The chamber of a KOH etcher stands on a steel deck whose welded kerb makes it a shallow pan. Condensate and wash water run down the clear PVC walls and would get behind the kerb, to the rubber seal and screws at the wall's foot. A strip along each side wall must prevent that.
- Side wall: flat inside, 540 mm long between the front and rear walls
- Kerb: 10 mm high and 3 mm thick, 1.5 mm off the wall
- Drips must fall at least 5 mm inside the kerb
- Similar strips on the front and rear walls meet this one in the corners, without a gap
- No pool may stand on it, and no drop may run back along its underside
- A loose tray stands 14 mm from the wall; a door sill begins 71 mm above the deck
- Wiped weekly; alkali vapour
- Two per machine, 24 a year

A small sloping roof over the kerb is enough. I saw it from PVC, which alkali leaves alone and which can be solvent-cemented to the PVC wall without screw holes that could leak.

The strip reaches 10 mm from the wall. The kerb's inner face is at 4.5 mm, so drops fall 5.5 mm inside it, and the tray still has 4 mm. The top falls 13 mm over that width, too steep for a pool. The underside also falls toward the nose, by 5 mm, so a drop would have to climb to get back to the wall. The nose is 2 mm thick.

With the nose level with the kerb's top, the slope leaves 2.7 mm over the kerb's inner edge. The back is 10 mm high, which gives the cement a broad face.

Both ends are mitred at 45°: 540 mm long at the wall, 520 mm at the nose. The strips on the neighbouring walls close against these faces, and the corners are cemented too.

CAD program (OpenSCAD, mm):

```openscad
// Side drip strip.

$fn = 96;

DECK_REAR = -290;
WALL = 10;
CHAMBER_REAR = DECK_REAR;
CHAMBER_FRONT = 270;
SIDE_WALL_L = CHAMBER_FRONT - CHAMBER_REAR - 2 * WALL;
// a strip cemented to each wall roofs the gap and drips 5 inside the kerb, which keeps seals and screws dry
DRIP_W = 10;
DRIP_H = 15;
DRIP_NOSE = 2;
DRIP_FALL = 5;
DRIP_SECTION = [[0, DRIP_FALL], [DRIP_W, 0], [DRIP_W, DRIP_NOSE], [0, DRIP_H]];  // top and underside both fall toward the nose
length = SIDE_WALL_L;
eps = 0.01;

// plan with both ends mitred at 45 degrees, shorter at the nose
module mitred_plan() {
    back = length / 2 + eps;
    nose = length / 2 - DRIP_W - eps;
    polygon([[-back, -eps], [back, -eps], [nose, DRIP_W + eps], [-nose, DRIP_W + eps]]);
}

intersection() {
    rotate([90, 0, 90])
        linear_extrude(height = length + 2 * eps, center = true)
            polygon(DRIP_SECTION);
    translate([0, 0, -eps])
        linear_extrude(height = DRIP_H + 2 * eps)
            mitred_plan();
}
```
